Please design the hinge pin for a gripper's fingers. One rover has 36, so we need 108 a year.

Every joint is alike: two outer cheeks, 12 mm over all with a 6.5 mm gap, and a 6 mm tongue between them. At most joints the tongue turns on the pin, slowly and through less than 70°; at the fingertips it is fixed. The cheeks are nylon and can be reamed to suit your pin, but their eyes are only 7 mm across, so keep the pin under 3.5 mm. One side of each joint is free for up to 2 mm; the other must stay flush.

If a finger jams, one pin may take 350 N. Fine dry sand gets in, and nobody will oil it. The pin must not creep out.

A jammed finger puts 350 N through one pin, and the eye allows little thickness. At 3 mm the shear is 350 / (2 × 7.07) = 25 MPa. Bending matters more: 175 N from each cheek at 3.1 mm gives about 205 MPa, still under the roughly 240 MPa at which soft 303 stainless yields. That steel also turns well and needs no oil against rust.

The pin is 12 long under its head, so it ends flush with the far cheek. A head 6 across and 1.2 thick uses the free side and stops it going through.

A knurl under the head, 3.06 over its ridges, presses into the reamed nylon and keeps the pin from turning or creeping out. A 0.3 chamfer at the tip starts the pin in the hole. Head, shank and knurl are made in one set-up.

The knurl ends 2.5 from the head, inside the first cheek's 2.75, and the rest of the shank is turned plain to 3.00. A pin of 3.06 right to its tip would put the knurl under the turning tongue too, where the ridges would file out its bore.

CAD program (CadQuery, mm):

```python
"""Finger pin."""

import cadquery as cq

LEAD_IN = 0.3
FINGER_W = 12
PIN_D = 3
PIN_HEAD_D = 6
PIN_HEAD_T = 1.2
PIN_TIGHT = 0.06
KNURL_L = 2.5                     # ends inside the first cheek, clear of the turning tongue


def profile(*points):
    """Half a section (radius, height) to revolve about z."""
    return cq.Workplane("XZ").polyline(points).close()


r, knurl = PIN_D / 2, (PIN_D + PIN_TIGHT) / 2
pin = profile(                                                      # knurled under its head
    (0, -FINGER_W), (r - LEAD_IN, -FINGER_W), (r, LEAD_IN - FINGER_W), (r, -KNURL_L), (knurl, -KNURL_L), (knurl, 0), (PIN_HEAD_D / 2, 0),
    (PIN_HEAD_D / 2, PIN_HEAD_T - LEAD_IN), (PIN_HEAD_D / 2 - LEAD_IN, PIN_HEAD_T), (0, PIN_HEAD_T),
).revolve(360, (0, 0, 0), (0, 1, 0))

result = pin
```
